Design the shelf that carries the electronics of a small electric aircraft and, hung beneath it on four rubber dampers, a camera load of 0.5 kg that must be held at 4 g. Positions run aft from the nose and sideways from the centreline, positive to the right, in mm. Three cross frames stand at 385, 610 and 790, each 3 thick: the first and last have slots for tabs 20 wide at 20 each side, and the middle one supports the shelf from below over a width of 116. Upright cheeks with inner faces at 63 each side are tabbed into the first two frames, and have slots 20 long at 420 and 575. The power board stands on four posts with 5.5 spigots at 423 and 523, 36 each side; damper necks of 6.5 sit at 473 and 537, 48 each side. Other units reach 54 sideways near 596, 49 near 680, and back to 718, where they stay within 42 sideways, and two cable bundles go down at (556, -30) and (646, -32). Volume is 100 a year.

A flat shelf located by its neighbours' slots suits laser-cut plywood. At 2 mm thick it is light, and the cheeks support it between the frames.

It is 116 mm wide as far back as 690 mm, past the widest units, then tapers to 80 mm at the rear frame. Tabs enter the front and rear frames and both cheeks. The shelf's shoulders set the spacing of those two frames while the adhesive cures; the cheeks stand 5 mm clear of its edges, and are spaced by their own tabs in the first two frames.

The camera load is 0.5 x 9.81 x 4 = 20 N. Between the cheek tabs it bends the shelf by 0.48 N m at the front dampers, where 43 mm of width remains: about 17 MPa. Three-ply birch bears about 60 MPa along its face grain but only about 10 MPa across it, so the face grain must run fore and aft.

An 80 x 60 mm opening under the power board lets air reach its underside and saves about 6 g. A second opening lightens the tail end. Post holes are 5.8 mm, for a bonded fit, and the two cable holes are 12 mm.

The part in FreeCAD (millimetres):

```python
"""Electronics tray."""

import FreeCAD as App
import Part
from FreeCAD import Vector

PLY, WEB = 3, 2  # thickness of the frames and cheeks; of the shelf
SEAT = 0.3  # added to a spigot's diameter for its bonded seat
BAY_X = 505
FRAME_X = (130, 270, 385, 610, 790)
TAB_W = 20
TAB_Y = 20
TRAY_W = 116
TRAY_KNEE_X = 690
TRAY_END_W = 80
CHEEK_Y = 63
CHEEK_TABS = (420, 575)
POST_SPIGOT = 5.5
BOARD = (473, 0, 110, 82, 1.6)
BOARD_HOLES = (100, 72)
DAMPER_NECK = 6.5
DAMPERS = (64, 96)
TRAY_HOLES = [(556, -30), (646, -32)]


def patch(xs, ys, radius=0):
    """A rectangle between the given limits, as thick as the shelf."""
    box = Part.makeBox(xs[1] - xs[0], ys[1] - ys[0], WEB, Vector(xs[0], ys[0], 0))
    if radius:
        box = box.makeFillet(radius, [e for e in box.Edges if e.BoundBox.ZLength > WEB / 2])
    return box


def about(middle, size):
    return middle - size / 2, middle + size / 2


DAMPER_PLACES = [(BAY_X + a * DAMPERS[0] / 2, b * DAMPERS[1] / 2) for a in (-1, 1) for b in (-1, 1)]
BOARD_POSTS = [(BOARD[0] + a * BOARD_HOLES[0] / 2, b * BOARD_HOLES[1] / 2) for a in (-1, 1) for b in (-1, 1)]

side = [(FRAME_X[2] + PLY, TRAY_W / 2), (TRAY_KNEE_X, TRAY_W / 2), (FRAME_X[4], TRAY_END_W / 2)]
outline = [Vector(x, -y, 0) for x, y in side] + [Vector(x, y, 0) for x, y in side[::-1]]
tray = Part.Face(Part.makePolygon(outline + outline[:1])).extrude(Vector(0, 0, WEB))

tabs = [patch((FRAME_X[2], FRAME_X[4] + PLY), about(y, TAB_W)) for y in (-TAB_Y, TAB_Y)]
tabs += [patch(about(x, TAB_W), about(0, 2 * (CHEEK_Y + PLY))) for x in CHEEK_TABS]
tray = tray.multiFuse(tabs).removeSplitter()

cuts = [
    patch(about(BOARD[0], 80), about(0, 60), 10),
    patch((FRAME_X[4] - 60, FRAME_X[4] - 12), about(0, 56), 10),
]
for places, d in ((BOARD_POSTS, POST_SPIGOT + SEAT), (DAMPER_PLACES, DAMPER_NECK), (TRAY_HOLES, 12)):
    for x, y in places:
        cuts.append(Part.makeCylinder(d / 2, WEB, Vector(x, y, 0)))

result = tray.cut(cuts)
Part.show(result)
```
